A turning disc on a mobile robot needs two lit spots, but no wires may cross to it. A blue LED ring stands still underneath, and your part brings its light to the surface. We make 600 a year.

Zero is the disc's upper face. The part sits in a steel bush with an 18 mm bore that runs from zero to 16 mm below, and is glued there. The LEDs' faces are 25 mm below zero and pass under the bush as the disc turns, so stay at least 5 mm away from them. Nothing may stand above zero, where the disc is wiped; the load rests on a head 88 mm higher. Expect dust, wiping with cleaner and 0 to 50 °C.

A solid clear plug carries the light and also closes the hole against dust.

It is acrylic rod, turned to 17.9 mm and cut 16 mm long, as long as the bush. The 0.1 mm of play takes the glue. The top ends flush with the disc, and the lower end stays 9 mm from the LEDs, so the disc's motion can't bring them together. A longer pipe would catch more light but would hang out of the disc and could be knocked during assembly.

Both ends are polished, because a sawn face scatters the light. The upper rim has a 1 mm chamfer against chipping, the lower one 0.5 mm to enter the bush. Turning suits 600 a year, with no mould to pay off for so plain a shape. But turning leaves stress in acrylic, and a cleaner with alcohol in it would then craze the lit face. So the pipes are annealed after turning and polishing, about 6 hours at 80 °C with slow cooling, before they are glued in.

The part in build123d (millimetres):

```python
"""Disc light pipe. Here z = 0 is its lower end; the disc's upper face is at z = 16."""

from build123d import *

LOCATOR_BORE = 18


def outline(points, plane=Plane.XY):
    """A polygon; a third number rounds that corner."""
    with BuildSketch(plane, mode=Mode.PRIVATE) as sketch:
        with BuildLine():
            Polyline(*[p[:2] for p in points], close=True)
        make_face()
        for x, y, radius in [p for p in points if len(p) == 3]:
            fillet(sketch.vertices().sort_by_distance((x, y, 0))[0], radius)
    return sketch.sketch


def half_section(points):
    """Half the section of a turned piece, from (diameter, z); a third number chamfers that corner."""
    corners = []
    for k, point in enumerate(points):
        here = Vector(point[0] / 2, point[1])
        if len(point) == 2:
            corners.append(here)
            continue
        for other in (points[k - 1], points[(k + 1) % len(points)]):
            corners.append(here + (Vector(other[0] / 2, other[1]) - here).normalized() * point[2])
    return outline([(c.X, c.Y) for c in corners], Plane.XZ)


# Acrylic, annealed after turning and polishing, before it is glued in
with BuildPart() as pipe:
    revolve(half_section([(0, 0), (LOCATOR_BORE - 0.1, 0, 0.5), (LOCATOR_BORE - 0.1, 16, 1), (0, 16)]), Axis.Z)

result = pipe.part
```
